Between a robot's wooden box and its square metal head we need a base block, one a year. Datum: the block's centre, on top of the box. The head is a tube, 60 mm square outside with 2 mm walls, and its inner corners have a radius of 2 mm. Its lower end must stand 12 mm above the box. Two M4 screws come up through the box on one diagonal of the square, 26 mm from the centre, and run on to the top of the head. Round each screw, inside the tube, stands a spacer of 10 mm diameter whose lower end lies 13 mm above the box. A connector on a lead is passed up through the centre, through a 14 mm hole in the box. Visitors may push the head with 50 N at its top, 88 mm up. Indoor use.

The block centres the tube and gives the spacers a firm seat. It is routed from plywood in one set-up, all from above.

The lower part is 58 mm square and 12 mm high, and the tube stands on its rim. A spigot, 3 mm high and 55.6 mm square, goes into the tube with 0.2 mm of play on each side, so the tube can't turn or slide. Its corners follow the tube's 2 mm inner radius.

A push of 50 N at 88 mm gives 4.4 N m. Over the 29 mm from the centre to the block's side that is about 152 N in the two screws together, which plywood under the spacers takes easily.

Each spacer stands in a counterbore 10.2 mm wide and 2 mm deep, which holds it upright while the head is put on. The screws' pull then goes down the spacers. The centre hole is 14 mm, to match the box.

The part in FreeCAD (millimetres):

```python
"""Neck."""

import math
import FreeCAD as App
import Part
from FreeCAD import Vector

M4_CLEAR = 4.5
WOOD_FIT = 0.2
HEAD_TURN = 45
NECK_W, NECK_H, SPIGOT_H = 58, 12, 3
TUBE_W = 60
TUBE_WALL = 2
TUBE_R = 4
SPIGOT_W = TUBE_W - 2 * TUBE_WALL - 2 * WOOD_FIT
HEAD_CABLE_HOLE = 14
HEAD_BOLT_Y, POST_D, POST_SEAT = 26, 10, 2  # spacers round the head's screws carry their pull


def turned(x, y, angle):
    """The point x, y turned about the origin."""
    c, s = math.cos(math.radians(angle)), math.sin(math.radians(angle))
    return x * c - y * s, x * s + y * c


def rounded_block(width, height, radius, z):
    """A square block centred on the z axis, standing on z, with rounded upright edges."""
    block = Part.makeBox(width, width, height, Vector(-width / 2, -width / 2, z))
    return block.makeFillet(radius, [e for e in block.Edges if e.BoundBox.ZLength > height / 2])


HEAD_BOLTS = [turned(0, j * HEAD_BOLT_Y, -HEAD_TURN) for j in (-1, 1)]

top = NECK_H + SPIGOT_H

neck = rounded_block(NECK_W, NECK_H, 1, 0)
spigot = rounded_block(SPIGOT_W, SPIGOT_H, TUBE_R - TUBE_WALL, NECK_H)
neck = neck.fuse(spigot).removeSplitter()

neck = neck.cut(Part.makeCylinder(HEAD_CABLE_HOLE / 2, top + 2, Vector(0, 0, -1)))
for x, y in HEAD_BOLTS:
    neck = neck.cut(Part.makeCylinder(M4_CLEAR / 2, top + 2, Vector(x, y, -1)))
    neck = neck.cut(Part.makeCylinder((POST_D + WOOD_FIT) / 2, POST_SEAT + 1, Vector(x, y, top - POST_SEAT)))

result = neck
Part.show(result)
```
